- Sits in the underside of a granite block and finds a fixed dowel as the block is lowered onto its neighbour by hoist.
- The dowel is 8 mm across with 0.8 mm end chamfers, and stands 13.7 mm above the joint face. The bush's mouth lies 0.3 mm inside that face.
- Once down, the block must still shift 0.2 mm each way, so that the machine can be squared before its bolts are tightened.
- Expect the hoist to be 2 mm off; the heaviest block is 60 kg.
- After tightening, the bush carries no load.
- Room: nearest other hole's edge 22 mm from the dowel's axis.
- It is in place while the stone is lapped wet. Yearly need: 240.

Here play is the purpose. A plain drilled bore of 8.4 gives the 8 mm dowel its 0.2 each way, so no reaming is needed.

The mouth has a 1.5 mm lead-in and opens to 11.4. The dowel's tip is 6.4 across, so it is caught from 2.5 aside, more than the hoist's 2.

The bore is 16 deep and the dowel enters 13.4. The 2.6 left over means that the block settles on its stone face and never on the dowel.

The bush is bonded in with epoxy, hence the blind end with 4 mm of floor and the three outer grooves, 2 wide and 0.6 deep. It measures 14.8 x 20. Turned from stainless 303 bar in one chucking and faced to length, it does not rust under wet lapping.

CAD program (CadQuery, mm):

```python
"""Guide bush. Origin: the middle of the mouth, drawn facing up; in the block's underside it faces down."""

import cadquery as cq

LEAD_IN = 0.5  # chamfer on seats and turned ends
INSERT_GROOVES = 3
BUSH_D, BUSH_L, BUSH_GROOVE_W, BUSH_GROOVE_DEPTH = 14.8, 20, 2, 0.6
BUSH_DEPTH = 16  # the bushes are blind, so that no epoxy gets into their bores
GUIDE_BORE, GUIDE_LEAD_IN = 8.4, 1.5  # in the upper stone, which keeps 0.2 each way for squaring the bridge


def seat_shape(d, depth, lead_in=LEAD_IN):
    return (
        cq.Workplane("XZ")
        .polyline([(0, 0), (0, -depth), (d / 2, -depth), (d / 2, -lead_in), (d / 2 + lead_in, 0)])
        .close()
        .revolve(360, (0, 0), (0, 1))
    )


def bond_grooves(d, length, width, depth, count):
    """The evenly spaced grooves that key a piece into its epoxy."""
    return (
        cq.Workplane("XZ")
        .pushPoints([(d / 2, -length * (i + 1) / (count + 1)) for i in range(count)])
        .rect(2 * depth, width)
        .revolve(360, (0, 0), (0, 1))
    )


def bush_blank():
    return (
        cq.Workplane("XY")
        .circle(BUSH_D / 2)
        .extrude(-BUSH_L)
        .edges("%CIRCLE")
        .chamfer(LEAD_IN)
        .cut(bond_grooves(BUSH_D, BUSH_L, BUSH_GROOVE_W, BUSH_GROOVE_DEPTH, INSERT_GROOVES))
    )


result = bush_blank().cut(seat_shape(GUIDE_BORE, BUSH_DEPTH, GUIDE_LEAD_IN))
```
